We need the front face of the vehicle's sheet hood. Heights are from the floor, widths from the middle. The corner panels beside it stand at 45° and meet it 300 mm out on each side. They are upright up to 395 mm, then lean in 10° up to the rim at 572 mm. Below 305 mm the front stays open for a scanner. A buffer bar, 360 by 31 mm with 5 mm corners, slides straight through the face, centred at 350 mm; its own seat and struts take the blow. A camera with an M30 neck looks out of the middle at 452 mm. Keep a 26 mm hole, 251 mm to the right seen from the front, at 375 mm. Hands will grip the rim. Make 300 a year.

Two bends make the whole section: a crease at 395 mm where the wall starts to lean, and a 15 mm lip turned inward at the rim. The lip stiffens the long top edge and gives hands a rounded fold to hold. Fingers that curl over it still land on its cut edge, 15 mm in, which the laser leaves sharp, so that edge is rounded to 0.5 mm on both faces before the panel is bent. Press tools wouldn't pay at 300 a year, so the panel is laser-cut and bent from 1.52 mm DC01.

The ends are mitred at 22.5°, half of the corner's 45°, so the panel and its neighbours meet edge to edge for welding. Because the wall leans, it narrows from 600 mm at the crease to about 574 mm at the rim.

The bar's window is 363 by 34 mm with 6.5 mm corners, an even 1.5 mm of air all round. The camera's hole is cut square to the leaning face, so its nut seats flat. A 30 mm hole would leave the M30 neck no clearance, and paint would narrow it further, so it is 31 mm. The 26 mm hole is as asked.

The part in FreeCAD (millimetres):

```python
"""Front panel."""

import FreeCAD as App
import Part
from FreeCAD import Vector
from math import cos, radians, sin, tan

HOOD_T = 1.52
BEND_R = 1.6
WIDTH = 820
CORNER = 110
HALF_W = WIDTH / 2
FRONT_HALF = HALF_W - CORNER
MITRE = tan(radians(22.5))
SLOT_TOP = 305
CREASE_Z = 395
HOOD_TOP = 572
LEAN = 10
HOOD_LIP = 15
LIP_EDGE_R = 0.5  # on both faces of the lip's cut edge, where fingers land
BAR_L = 360
BAR_H = 31
BAR_GAP = 1.5
BAR_Z = 350
BAR_R = 5
EYE_Z, EYE_HOLE, PLUG_X, PLUG_Z, PLUG_D = 452, 31, 251, 375, 26  # the eye is the camera, with an M30 neck


def corner_arc(a, b, c, r):
    """Start, middle and end of the arc of radius r that rounds the corner a-b-c."""
    u, v = (a - b).normalize(), (c - b).normalize()
    half = u.getAngle(v) / 2
    return b + u * (r / tan(half)), b + (u + v).normalize() * (r / sin(half) - r), b + v * (r / tan(half))


def fold(path, t, reach):
    """Bent sheet. path: the outer face's section as (y, z), with the metal on its left; reach: half the width, a function of the inner face's point."""
    across = Vector(1, 0, 0)
    spots = [Vector(0, y, z) for y, z in path]
    ways = [(b - a).normalize() for a, b in zip(spots, spots[1:])]
    lefts = [Vector(0, -w.z, w.y) * t for w in ways]
    solids = []
    start, start_half = spots[0], reach(spots[0] + lefts[0])
    for k in range(len(ways)):
        last = k == len(ways) - 1
        if last:
            end, end_half = spots[-1], reach(spots[-1] + lefts[k])
        else:
            end, mid, onward = corner_arc(spots[k], spots[k + 1], spots[k + 2], BEND_R + t)
            end_half, onward_half = reach(end + lefts[k]), reach(onward + lefts[k + 1])
            bend_half = min(end_half, onward_half)
            if abs(end_half - onward_half) < 0.1:
                end_half = onward_half = bend_half
        leg = Part.makePolygon([
            start - across * start_half,
            end - across * end_half,
            end + across * end_half,
            start + across * start_half,
            start - across * start_half,
        ])
        solids.append(Part.Face(leg).extrude(lefts[k]))
        if not last:
            inner_end = end + lefts[k]
            inner_mid = mid + (lefts[k] + lefts[k + 1]).normalize() * t
            inner_onward = onward + lefts[k + 1]
            sector = Part.Wire([
                Part.Arc(end, mid, onward).toShape(),
                Part.LineSegment(onward, inner_onward).toShape(),
                Part.Arc(inner_onward, inner_mid, inner_end).toShape(),
                Part.LineSegment(inner_end, end).toShape(),
            ])
            sector.translate(across * -bend_half)
            solids.append(Part.Face(sector).extrude(across * (2 * bend_half)))
            start, start_half = onward, onward_half
    return solids[0].multiFuse(solids[1:]).removeSplitter()


def inset(z):
    return (z - CREASE_Z) * tan(radians(LEAN))


def hood_panel(half):
    """Lip, leaning facet and upright facet, mitred to the neighbours."""
    path = [(inset(HOOD_TOP) + HOOD_LIP, HOOD_TOP), (inset(HOOD_TOP), HOOD_TOP), (0, CREASE_Z), (0, SLOT_TOP)]
    return fold(path, HOOD_T, lambda q: half - q.y * MITRE)


panel = hood_panel(FRONT_HALF)
lip_y = inset(HOOD_TOP) + HOOD_LIP
lip_edges = [e for e in panel.Edges if abs(e.CenterOfMass.y - lip_y) < 0.001 and e.BoundBox.XLength > 100]
panel = panel.makeFillet(LIP_EDGE_R, lip_edges)

eye = Part.makeCylinder(EYE_HOLE / 2, 3, Vector(0, inset(EYE_Z), EYE_Z), Vector(0, cos(radians(LEAN)), -sin(radians(LEAN))))
plug = Part.makeCylinder(PLUG_D / 2, 3, Vector(PLUG_X, 0, PLUG_Z), Vector(0, 1, 0))
x, z = BAR_L / 2 + BAR_GAP, BAR_H / 2 + BAR_GAP
bar = Part.makeBox(2 * x, 3, 2 * z, Vector(-x, 0, BAR_Z - z))
bar = bar.makeFillet(BAR_R + BAR_GAP, [e for e in bar.Edges if e.BoundBox.YLength > 1])

result = panel.cut([eye, plug, bar])
Part.show(result)
```
